One person lifts a 26.5 kg boat battery by this piece, which must not let go at 780 N. Measured from the battery's base and centre, each end has an upright slot, open above and below, 32 mm wide, from 145.65 to 153.5 mm out, between heights 173.5 and 188.5. Its outer wall has a pocket, 14 wide and 3 deep, with a roof at 185.5 to catch under; a guide 2.4 wide reaches out to 147.0 in the middle of the slot. Vent caps below top out at 214.5. Fingers need 30 mm when it is in use, yet nothing may stand above 260 when it is put away. It is fitted by hand without loose fasteners, can be released with a screwdriver, and sees salt spray. The plant needs 500,000 a year.

A fixed handle with a grip 20 mm deep would leave only 25.5 mm of finger room below 260, so this one slides. Raised, its grip's underside is at 252, 37.5 above the caps; lowered, it rests on them with its top at 234.5.

It is a single PP moulding. A stiff bail keeps its arch under load, so it has an I section cored from the sides, with a 4 mm web above the legs' grooves: the legs are 7.4 deep and the grip 20. The grip's underside is smooth and round.

Each end carries a tongue, 12.7 × 2.4 mm, freed on three sides by 1.3 mm slits. A ramp bends it inward, then its square shoulder snaps under the roof. The pull compresses it: 390 / (12.7 × 2.4) = 13 MPa, plus bending from the shoulder's offset. Bending 2.7 mm over 15.5 strains the root about 4%, acceptable for fitting but to be tested. A track behind the tongue gives it room and continues as a groove for the guide. At 780 N I expect a permanent bend.

The model, in FreeCAD:

```python
"""Carry strap."""

import math

import FreeCAD as App
import Part
from FreeCAD import Vector

RIB_DRAFT = 0.5
CASE_W = 168
CASE_L = 286
END = CASE_L / 2
LEDGE_Z = 188.5
LEDGE_T = 3
RAIL_Z = 174.5
RAIL_T = 3
SOCKET_PLAY = 0.3
GUIDE_T = 2.4
GUIDE_IN = 1.2
COVER_W = 173
COVER_L = CASE_L + COVER_W - CASE_W
PLINTH_TOP = 204.5
VENT_H = 7.7
LID_T = 2.3
BAND_W, BAND_TOP = 16.6, 272
BAND_R, HAUNCH_R, ARM_H, GRIP_H, GRIP_R = 24, 22, 14, 20, 16
LEG_T, LEG_FLANGE, TOP_FLANGE, WEB = 7.4, 2.6, 4.4, 4
TAIL_Y = COVER_L / 2 + SOCKET_PLAY
BAND_Y = TAIL_Y + LEG_T
TAIL_W, WAIST_W, TIP_W, TIP_Z = 31.4, 27, 16, 159.5
TONGUE_W, TONGUE_ROOT, TONGUE_TOP, SLIT = 12.7, 170, 189.7, 1.3
TONGUE_T, BARB_OUT, TRACK_W, TRACK_TOP = 2.4, 3, 16, 191.5
CATCH_Z = LEDGE_Z - LEDGE_T
TAIL = ((TIP_W, TIP_Z, 5), (TAIL_W, 167, 2), (TAIL_W, 169.5, 2), (WAIST_W, 171.5, 1),  # width, height and radius at each corner
        (WAIST_W, RAIL_Z, 1), (TAIL_W, RAIL_Z + RAIL_T, 2), (TAIL_W, 197, 14), (BAND_W, 210, 18))
FLUTES, FLUTE_R, FLUTE_DEEP = ((-4.2, 213), (0, 209.5), (4.2, 213)), 1.1, 0.7
GRIP_D, GRIP_Z = 20, 265
GRIP_L, FINS, FIN_T, FIN_PITCH = 110, 14, 2.8, 8
FIN_YS = [(i - (FINS - 1) / 2) * FIN_PITCH for i in range(FINS)]
STOW = BAND_TOP - GRIP_H - (PLINTH_TOP + VENT_H + LID_T)
GROOVE_W, GROOVE_Y, GROOVE_TOP = GUIDE_T + 1.4, TAIL_Y + GUIDE_IN + 0.7, LEDGE_Z + STOW  # before its draft


def run(height, angle):
    """How far a drafted face leans over a height."""
    return height * math.tan(math.radians(angle))


def xz(x, z, y=0):
    return Vector(x, y, z)


def yz(y, z, x=0):
    return Vector(x, y, z)


def both_sides(half):
    """A symmetric outline from the points of its right half."""
    return [*half, *[(-x, *rest) for x, *rest in reversed(half)]]


def outline(corners, plane, at=0):
    """A closed wire through corners, each given as two coordinates and, if it is round, a radius."""
    points = [plane(x, y, at) for x, y, *_ in corners]
    bends = []
    for i, (_, _, *radius) in enumerate(corners):
        corner = points[i]
        if not radius:
            bends.append((corner,))
            continue
        r = radius[0]
        back = (points[i - 1] - corner).normalize()
        ahead = (points[(i + 1) % len(points)] - corner).normalize()
        inward = (back + ahead).normalize()
        half = back.getAngle(ahead) / 2
        reach = r / math.tan(half)
        bends.append((corner + back * reach, corner + inward * (r / math.sin(half) - r), corner + ahead * reach))
    edges = []
    for i, bend in enumerate(bends):
        last = bends[i - 1][-1]
        if (bend[0] - last).Length > 1e-6:
            edges.append(Part.LineSegment(last, bend[0]).toShape())
        if len(bend) == 3:
            edges.append(Part.Arc(*bend).toShape())
    return Part.Wire(edges)


def grown(corners, out):
    """A counterclockwise outline with all its sides moved out."""
    moved = []
    for i, (x, y, *radius) in enumerate(corners):
        x0, y0 = corners[i - 1][:2]
        x1, y1 = corners[(i + 1) % len(corners)][:2]
        a = Vector(y - y0, x0 - x, 0).normalize()
        b = Vector(y1 - y, x - x1, 0).normalize()
        shift = (a + b) * (out / (1 + a.dot(b)))
        more = out if a.cross(b).z > 0 else -out
        moved.append((x + shift.x, y + shift.y, *[r + more for r in radius]))
    return moved


def prism(corners, plane, reach):
    """An outline extruded to both sides of its plane."""
    return Part.Face(outline(corners, plane, -reach)).extrude(plane(0, 0, 2 * reach))


def drafted(corners, x, length, angle):
    """A side outline extruded from x, widening by the draft angle."""
    wide = grown(corners, run(length, angle))
    return Part.makeLoft([outline(corners, yz, x), outline(wide, yz, x + length)], True, True)


def upright(y, width, height):
    """A rectangle that stands on the ground."""
    return [(y + width / 2, 0), (y + width / 2, height), (y - width / 2, height), (y - width / 2, 0)]


def with_mirrored(shape, normal):
    return [shape, shape.mirror(Vector(0, 0, 0), normal)]


def arch(leg=0, top=0):
    """The bail's outline from the side, drawn in at its legs and its top."""
    return both_sides([(BAND_Y - leg, TIP_Z), (BAND_Y - leg, BAND_TOP - top, BAND_R - leg)])


def opening(leg=0, top=0):
    """The room under the bail, widened at its legs and its top."""
    y, z = TAIL_Y + leg, BAND_TOP + top
    return both_sides([(y + LEG_T, TIP_Z - 4), (y, TIP_Z + 5), (y, z - ARM_H, HAUNCH_R + leg), (GRIP_L / 2, z - GRIP_H)])


def flute(x, end_z):
    """A round groove over the whole band."""
    out = FLUTE_R - FLUTE_DEEP
    y, top, bend = BAND_Y + out, BAND_TOP + out, BAND_R + out
    inset = bend * (1 - math.sqrt(0.5))
    half = [(y, end_z), (y, top - bend), (y - inset, top - inset), (y - bend, top)]
    a, b, c, d, e, f, g, h = [yz(*p, x) for p in both_sides(half)]
    curves = [Part.LineSegment(a, b), Part.Arc(b, c, d), Part.LineSegment(d, e), Part.Arc(e, f, g), Part.LineSegment(g, h)]
    path = Part.Wire([curve.toShape() for curve in curves])
    profile = Part.Wire([Part.makeCircle(FLUTE_R, a, Vector(0, 0, 1))])
    groove = path.makePipeShell([profile], True, False)
    ends = [edge for edge in groove.Edges if edge.CenterOfMass.z < end_z + 0.01]
    return groove.makeChamfer(FLUTE_R - 0.2, ends)


def side_pockets():  # core the bail out to its web, between the grip's fins and round the tracks
    wide, narrow = TRACK_W / 2 + LEG_FLANGE, (GROOVE_W + LEG_FLANGE) / 2
    pockets = drafted(arch(LEG_FLANGE, TOP_FLANGE), WEB / 2, TAIL_W / 2, RIB_DRAFT)
    kept = [opening(LEG_FLANGE, TOP_FLANGE), *[upright(y, FIN_T, BAND_TOP) for y in FIN_YS],
            upright(0, 2 * BAND_Y, TIP_Z + 3.5)]
    walls = [drafted(corners, WEB / 2, TAIL_W / 2, -RIB_DRAFT) for corners in kept]
    walls.append(prism(both_sides([(wide, TIP_Z), (wide, TRACK_TOP + 1), (narrow, TRACK_TOP + 8),
                                   (narrow, GROOVE_TOP), (1, GROOVE_TOP + 3)]), xz, BAND_Y))
    return pockets.cut(walls)


def track():
    """The room behind a tongue, which narrows to a groove up the leg; the socket's middle guide runs in it."""
    sections = []
    for z, half, floor in ((TIP_Z, TRACK_W / 2, BAND_Y - TONGUE_T), (TRACK_TOP, TRACK_W / 2, BAND_Y - TONGUE_T),
                           (TRACK_TOP + 4, GROOVE_W / 2, GROOVE_Y), (GROOVE_TOP, GROOVE_W / 2, GROOVE_Y)):
        lean = run(z - TONGUE_ROOT, RIB_DRAFT)
        points = [Vector(x, y, z) for x, y in both_sides([(half - lean, END), (half - lean, floor - lean)])]
        sections.append(Part.makePolygon(points + points[:1]))
    return Part.makeLoft(sections, True, True)


def tongue_slits():
    """They free each tongue on three sides."""
    inner, outer = TONGUE_W / 2, TONGUE_W / 2 + SLIT
    slit = both_sides([(inner, TONGUE_TOP, SLIT / 2), (inner, TONGUE_ROOT, SLIT / 2),
                       (outer, TONGUE_ROOT, SLIT / 2), (outer, TONGUE_TOP + SLIT, SLIT * 1.5)])
    return prism(slit, xz, BAND_Y + BARB_OUT + 1)


strap = prism(both_sides([*[(w / 2, z, radius) for w, z, radius in TAIL], (BAND_W / 2, BAND_TOP)]), xz, BAND_Y)

fin_t = FIN_T - 0.4
fin = Part.makeCylinder(GRIP_D / 2, fin_t, Vector(0, -fin_t / 2, GRIP_Z), Vector(0, 1, 0))
fin = fin.makeFillet(0.9, [e for e in fin.Edges if isinstance(e.Curve, Part.Circle)])
strap = strap.fuse([fin.translated(Vector(0, y, 0)) for y in FIN_YS])

strap = strap.common(prism(arch(), yz, TAIL_W))
strap = strap.cut(with_mirrored(drafted(opening(), 0, TAIL_W, RIB_DRAFT), Vector(1, 0, 0)))

# the underside is smooth and round for the fingers
under = Part.makeBox(GRIP_D, 2 * GRIP_L, GRIP_D / 2, Vector(-GRIP_D / 2, -GRIP_L, BAND_TOP - GRIP_H - GRIP_D / 4))
under = under.cut(Part.makeCylinder(GRIP_R, 2 * GRIP_L, Vector(0, -GRIP_L, BAND_TOP - GRIP_H - 0.1 + GRIP_R), Vector(0, 1, 0)))
strap = strap.cut(under)

hollows = [side_pockets(), track()]
strap = strap.cut(hollows + [hollow.rotated(Vector(0, 0, 0), Vector(0, 0, 1), 180) for hollow in hollows])

# the barbs leave the tongues' roots free to bend
barb = prism([(BAND_Y, RAIL_Z), (BAND_Y + BARB_OUT, CATCH_Z - 0.5), (BAND_Y + BARB_OUT, CATCH_Z), (BAND_Y - 1, CATCH_Z)],
             yz, (TONGUE_W + SLIT) / 2)
strap = strap.fuse(with_mirrored(barb, Vector(0, 1, 0)))
strap = strap.cut([tongue_slits(), *[flute(x, z) for x, z in FLUTES]])

# chamfered tips
tip = prism([(BAND_Y - 0.5, TIP_Z), (BAND_Y + 0.5, TIP_Z), (BAND_Y + 0.5, TIP_Z + 10)], yz, TAIL_W)
strap = strap.cut(with_mirrored(tip, Vector(0, 1, 0)))

result = strap.removeSplitter()
Part.show(result)
```
